- Closes the round opening on top of a robot's wrist cover, and hides two screwdriver holes beside it.
- Datum: the cover's flat top, z = 0, with the opening's axis at x = y = 0.
- Opening: 82 mm bore, wall 3 mm. Its wall has holes for M3 countersunk screws at 115° and 245° from x, 8 mm below the top.
- Driver holes: 6.4 mm, at (43, -24) and (45, -12).
- A barrel, 88 mm across, crosses along y at x = 88, its axis 36 mm below the top. It belongs to the same cover, so nothing moves against the cap.
- A separate trim plate is glued on last. It is drawn out like the cap's top, 3 mm inside that top's edge all round; its round spigot is 33.6 mm across and 1.5 deep.
- The cap comes off for service. It bears only knocks, indoors.
- Six a year.

A round lid would leave the driver holes open, so the cap is drawn out along x into a nose. Its edge passes the outer hole with 1.6 mm to spare. Further out the nose meets the barrel, and a hollow of 44.3 mm radius lets it lie over that with 0.3 mm of play.

This shape changes all the way up its 18 mm, and only six a year are wanted, so it is printed in PA12. The round part is hollow with a wall of about 3 mm. A 34 mm hole in the top takes the trim plate's spigot.

Screws in the top would show. Two lugs therefore reach 13 mm down into the opening, 0.3 mm clear of its bore, and take the radial screws. Nylon threads wear when a cap is taken off often, so each lug has a 4 mm hole for a threaded M3 insert. The lugs are 6 mm thick and 32° wide, which gives an insert its full length.

The part in CadQuery (millimetres):

```python
"""Wrist cap."""

import math
import cadquery as cq

INSERT = (4, 4)  # heat-set M3 insert: its hole, its length
WRIST_OFFSET = 88
WRIST_R = 44
CAP_SCREWS = (115, 245)
CAP_SCREW_AT = 8
COVER_TOP = 36
COVER_WALL = 3
WRIST_CAP = [(0, 44, 60, 20), (8, 40, 54, 19), (18, 27, 34, 16)]


def polar(r, angle):
    return r * math.cos(math.radians(angle)), r * math.sin(math.radians(angle))


def teardrop(z, r, nose_at, nose_r):
    """A circle drawn out along x into a round nose."""
    angle = math.degrees(math.acos((r - nose_r) / nose_at))
    x, y = polar(nose_r, angle)
    return (
        cq.Workplane("XY", origin=(0, 0, z))
        .moveTo(*polar(r, angle))
        .threePointArc((-r, 0), polar(r, -angle))
        .lineTo(nose_at + x, -y)
        .threePointArc((nose_at + nose_r, 0), (nose_at + x, y))
        .close()
        .val()
    )


def cap_shell(rows, wall):
    """A cap drawn out along x into a nose, hollow in its round part, and open under its trim plate."""
    top, r = rows[-1][:2]
    room = [
        (0, -1),
        (rows[0][1] - wall, -1),
        *((radius - wall - 0.5, z) for z, radius, *_ in rows[1:-1]),
        (r - wall, top - wall),
        (r - 10, top - wall),
        (r - 10, top + 1),
        (0, top + 1),
    ]
    hollow = cq.Workplane("XZ").polyline(room).close().revolve(360, (0, 0, 0), (0, 1, 0))
    return cq.Workplane(obj=cq.Solid.makeLoft([teardrop(*row) for row in rows])).cut(hollow)


def cap_lug(r, at=CAP_SCREW_AT, root=((-0.3, 0.2), (1.5, 0.2), (-0.5, 6), (-6.3, 2))):
    """A lug that reaches into an opening of radius r, with its insert hole; root: where it joins the cap, from the bore."""
    inner, outer, end = r - 6.3, r - 0.3, -at - 5
    section = [
        (inner, end + 1),
        (inner + 1, end),
        (outer - 0.8, end),
        (outer, end + 0.8),
        *((r + out, z) for out, z in root),
    ]
    hole = cq.Workplane("YZ", origin=(r - 8.45, 0, -at)).circle(INSERT[0] / 2).extrude(8.5)
    return (
        cq.Workplane("XZ")
        .polyline(section)
        .close()
        .revolve(32, (0, 0, 0), (0, 1, 0))
        .rotate((0, 0, 0), (0, 0, 1), -16)
        .cut(hole)
    )


cap = cap_shell(WRIST_CAP, COVER_WALL)
lug = cap_lug(WRIST_R - COVER_WALL)
for a in CAP_SCREWS:
    cap = cap.union(lug.rotate((0, 0, 0), (0, 0, 1), a))

ring = (
    cq.Workplane("XZ", origin=(WRIST_OFFSET, 0, -COVER_TOP))
    .circle(WRIST_R + 0.3)
    .extrude(60, both=True)
)

result = cap.cut(ring)
```
